Design the foot of a needle guide. It sets down on a vial's cap, steadies a thin needle while that pierces the cap, and can lift the vial by a magnet.

Positions are from the needle's axis and the foot's upper face:
- Two hardened guide rods, 4 h6, stand upright at 21.5 mm to each side. They must stay fixed and parallel.
- A needle bush screws in from above on the axis: M6 stem, flange 11 mm across.
- A ring magnet, 15 mm outside and 5 mm high, sits underneath on the axis, its upper face 9 mm below the datum face.
- An elastic cord pulls one rod down with up to 12 N while the magnet rests on the cap. A filled vial weighs 50 g.
- The foot travels up inside a housing: room for 35 mm to each side, 14 behind and 20 in front.
- Hot caps may warm it to 100 °C.

Yearly need: 25.

The foot is a small crossbar that keeps two rods parallel and the needle midway between them. I mill it from 6061 aluminium, 52 x 14 x 9 mm, and anodise it black. The 9 mm is given by bush and magnet, and it also gives each rod a grip of more than two diameters.

The rods are pressed into 3.97 mm holes, 0.02 to 0.03 mm under their size. Aluminium grows more than steel, but 80 K of warming takes only about 0.004 mm from that grip. A 0.3 mm lead-in starts them straight. The middle hole is tapped M6 right through.

The cord's pull on one rod bends the bar by at most 12 N x 21.5 mm = 258 N·mm. Across the M6 hole 8 x 9 mm of metal remains, with a modulus of 108 mm³, so the stress is 2.4 MPa. Strength is no issue. At 14 mm wide the bar is slightly narrower than the magnet, and the ends are rounded to 4 mm.

CAD program (CadQuery, mm):

```python
"""Guide foot. The needle's axis stands at x = 0, y = 54, and the foot's upper face lies at z = -72."""

import cadquery as cq

SIDES = (-1, 1)
LEAD_IN = 0.3
NEEDLE_Y = 54
PIN_ROD_D = 4
GUIDE_X = 21.5
GUIDE_HALF = 26
FOOT_Z = (-81, -72)
FOOT_W = 14
BUSH_STEM = 6

t = FOOT_Z[1] - FOOT_Z[0]
pin_hole_d = PIN_ROD_D - 0.03

foot = (
    cq.Workplane("XY", origin=(0, NEEDLE_Y, FOOT_Z[0]))
    .rect(2 * GUIDE_HALF, FOOT_W)
    .extrude(t)
    .edges("|Z")
    .fillet(4)
    .faces(">Z")
    .workplane(origin=(0, NEEDLE_Y, FOOT_Z[1]))
    .pushPoints([(s * GUIDE_X, 0) for s in SIDES])
    .cskHole(pin_hole_d, pin_hole_d + 2 * LEAD_IN, 90)
    .faces(">Z")
    .workplane(origin=(0, NEEDLE_Y, FOOT_Z[1]))
    .hole(BUSH_STEM)  # M6
)

result = foot
```
